We need a backing piece between a lamp's U-bracket and the wall. The bracket's base is a steel strip 15 mm wide and 2 mm thick. From its centre it is flat for 94 mm each way, with shallow grooves along its middle from about 84 mm outward.

The base has a slot for a 4 or 5 mm wall screw at each end: 12 x 5.5 mm along the strip, centred at ±74.5 mm, with an eye 8.5 x 6.5 mm centred at ±72.5 mm and 0.3 mm off the middle. Tubular rivets of 2.5 mm at ±53.5 mm hold your piece on; nothing may stand proud of the wall face.

A knock on the lamp twists each end of the base with up to 4.6 Nm. It hangs outdoors for five years. 100,000 a year.

The base is weakest at its screw slots, where the 6.5 mm eye leaves 8.5 mm of the 15 mm strip. A second layer of steel there is the simplest help, so this is a flat plate of DC01, 1.5 mm thick and 16 mm wide. At the eye it adds 9.5 x 1.5 mm of section.

It is 169 mm long, which covers both slots with 4 mm to spare and ends where the grooves begin. The slots repeat those of the base, so a screw passes straight through both.

The rivet holes are 2.8 mm, which leaves play for a 2.5 mm rivet after coating. On the wall side they open to 4 mm over a depth of 0.6 mm, so that the flared rivet ends lie flush.

At this volume a progressive die pierces, countersinks and blanks it. It is then tumbled to take off the burr, zinc plated and powder coated against rust.

The model, in CadQuery:

```python
"""Wall plate."""

import cadquery as cq

STRIP_W = 15
KEYHOLE_X, KEYHOLE_L, KEYHOLE_W, KEYHOLE_EYE = 74.5, 12, 5.5, 6.5
PLATE_L = 169
PLATE_T = 1.5
RIVET_X = 53.5
RIVET_HOLE = 2.8
RIVET_SINK = 0.6  # the rivets end flush with the wall

plate = (
    cq.Workplane("XY")
    .box(PLATE_L, STRIP_W + 1, PLATE_T, centered=(True, True, False))
    .edges("|Z")
    .fillet(3)
)

# Slots with a wider eye, for 4 or 5 mm wall screws, and rivet holes.
plate = (
    plate.faces(">Z")
    .workplane(origin=(0, 0, 0))
    .pushPoints([(side * KEYHOLE_X, 0) for side in (-1, 1)])
    .slot2D(KEYHOLE_L, KEYHOLE_W)
    .cutThruAll()
    .pushPoints([(side * (KEYHOLE_X - 2), 0.3) for side in (-1, 1)])
    .slot2D(KEYHOLE_L - 3.5, KEYHOLE_EYE)
    .cutThruAll()
)
plate = (
    plate.faces("<Z")
    .workplane(origin=(0, 0, 0))
    .pushPoints([(-RIVET_X, 0), (RIVET_X, 0)])
    .cskHole(RIVET_HOLE, RIVET_HOLE + 2 * RIVET_SINK, 90)
)

result = plate
```
